Needed: 1,600 seats a year for the motors of a drone. Each fits into the top of a pod of 0.6 mm aluminium sheet.

Datum: the pod's axis and its flat top face, which is 66 mm across with a 62.2 mm hole. Angles count from the outward direction of the arm's branch.

- Motor: stands 10.5 mm below the top face on four M3 screws, on a 25 mm circle at 45 degrees. Its foot is 56 mm across, with four windows between its 31 mm hub and a 52 mm circle, parted by 7 mm spokes in line with the screws; the 58 mm bell turns from 6 mm above the foot's underside.
- Motor leads: at 0 degrees, 20 mm from the axis. A 13 x 7 mm plug must pass, and a grommet for a 16 mm hole then seals it.
- Two M3 standoffs at 90 and 270 degrees, 20 mm from the axis, hang below and carry a speed controller, 45 mm along the branch by 25 mm across.
- Rain that falls in must drain past the controller, not onto it.

Thrust is 39 N upward.

The motor sits partly sunk, so the seat is a cup. I turn it from 6061-T6 bar and drill it on the mill; round work holds the motor square, and the alloy welds to the pod.

The body is 62 mm across and hangs by a 66 mm rim, 1 mm thick, on the pod's top. Welded round, that rim gives over 200 mm of seam for 39 N. The bore is 60.4 mm, which leaves the turning bell 1.2 mm a side and a wall of 0.8 mm. The floor is 2.5 mm thick.

In the floor are four 3.4 mm holes for the motor and a 10 mm hole in the middle. The 16 mm lead hole passes the plug, whose diagonal is under 15 mm. The standoff screws are countersunk flush with the floor.

Four 13 mm drains lie 22.5 mm out, at 34 degrees either side of the standoffs. That puts all but a sliver of 0.35 mm of each beside the controller's long edges, and they lighten the floor too.

As drawn, the seat drains only two of the foot's four windows, those at 90 and 270 degrees. The drains end under the spokes, 1.3 mm short of the windows at 0 and 180 degrees, and rain stands in those two. The floor must get four more holes, 6 mm wide and 26 mm out, at 37, 143, 217 and 323 degrees. Each opens a corner of such a window, about 3 mm each way, runs into the drain next to it and stays 0.15 mm outside the controller's long edge. The program doesn't have them yet.

The part in build123d (millimetres):

```python
"""Motor mount. A cup, welded into the pod, in which the motor sits partly sunk: 4 x M3 on a 25 mm circle. It drains beside the speed controller.
The solid's z counts from the underside of its floor, so the pod's top face lies at z = 13; x points outward along the branch. POD_TOP and MOUNT_Z count from the plane of the arms."""

import math
from build123d import *

CLEAR = {3: 3.4, 4: 4.5}
SINK_D = 6.72
POD_TOP = 30
MOUNT_RIM_D = 66
MOUNT_D, MOUNT_BORE, MOUNT_RIM_T, MOUNT_EDGE = 62, 60.4, 1, 0.3
MOUNT_Z, MOUNT_T, MOUNT_RELIEF_D, MOUNT_VENT_D, MOUNT_VENT_R = 17, 2.5, 10, 13, 22.5
MOUNT_VENT_ANGLES = (56, 124, 236, 304)
LEAD_HOLE_D = 16
LEAD_HOLE_R = 20
POST_SPACING = 40
MOUNT_H = POD_TOP - MOUNT_Z
MOUNT_TOP = MOUNT_H + MOUNT_RIM_T
MOUNT_OUTSIDE = [(MOUNT_D / 2 - 0.5, 0), (MOUNT_D / 2, 0.5), (MOUNT_D / 2, MOUNT_H), (MOUNT_RIM_D / 2, MOUNT_H),
                 (MOUNT_RIM_D / 2, MOUNT_TOP - MOUNT_EDGE), (MOUNT_RIM_D / 2 - MOUNT_EDGE, MOUNT_TOP)]
MOUNT_INSIDE = [(MOUNT_BORE / 2 + MOUNT_EDGE, MOUNT_TOP), (MOUNT_BORE / 2, MOUNT_TOP - MOUNT_EDGE), (MOUNT_BORE / 2, MOUNT_T), (MOUNT_RELIEF_D / 2, MOUNT_T), (MOUNT_RELIEF_D / 2, 0)]
MOTOR_PCD = 25


def polar(radius, angle):
    return radius * math.cos(math.radians(angle)), radius * math.sin(math.radians(angle))


MOTOR_SCREWS = [polar(MOTOR_PCD / 2, 45 + 90 * k) for k in range(4)]
POD_POSTS = [(0, side * POST_SPACING / 2) for side in (1, -1)]
MOUNT_VENTS = [polar(MOUNT_VENT_R, a) for a in MOUNT_VENT_ANGLES]


def half_section(points, plane=Plane.XZ):
    return plane * Face(Wire.make_polygon(points))


with BuildPart() as mount:
    revolve(half_section(MOUNT_OUTSIDE + MOUNT_INSIDE), axis=Axis.Z)
    with Locations(MOTOR_SCREWS):
        Hole(CLEAR[3] / 2)
    with Locations(MOUNT_VENTS):
        Hole(MOUNT_VENT_D / 2)
    with Locations((LEAD_HOLE_R, 0)):
        Hole(LEAD_HOLE_D / 2)
    with Locations([(x, y, MOUNT_T) for x, y in POD_POSTS]):
        CounterSinkHole(CLEAR[3] / 2, SINK_D / 2, counter_sink_angle=90)

result = mount.part
```
